Hammer oil runs along a rock breaker's dipper in steel tubes of 25 mm outside diameter, which shake with every blow. This part holds one tube down in the round seat of a welded steel block. The block is 76 mm long across the tube and 25 mm wide along it; its top lies 4 mm below the tube's middle and has two M10 threads, 24 mm either side of the tube's axis. The part must come off with a spanner when a tube is changed, and lives outdoors. 240 are needed a year.

A flat bar across the tube is enough, because the block's seat already locates the tube sideways. I cut it from 8 mm S355 plate to the block's own outline, 76 x 25 mm, and zinc plate it.

Two 11 mm holes, 48 mm apart, take the M10 screws and leave 6 mm between each hole and the side of the tube. With a screw on each side the bar pulls down evenly.

The bar touches only the top of the tube and stands 16.5 mm above the block, so it never bottoms and always grips. It also means the screws bend it. At 3 kN each the moment is 3,000 x 24 = 72,000 N mm on a section modulus of 267 mm³, or 270 MPa. That gives 6 kN of grip and stays under yield. Full M10 preload would bend the bar, so the screws are set to a low torque and secured with thread lock.

The model, in CadQuery:

```python
"""Single clamp bar."""

import cadquery as cq

CLAMP_W = 25
CLAMP_BAR = 8
CLAMP_SCREW = 10

HALF = 38
SCREWS = (-24, 24)


result = (
    cq.Workplane("XY")
    .rect(2 * HALF, CLAMP_W)
    .extrude(CLAMP_BAR)
    .faces(">Z")
    .workplane(origin=(0, 0, CLAMP_BAR))
    .pushPoints([(x, 0) for x in SCREWS])
    .hole(CLAMP_SCREW + 1)
)
```
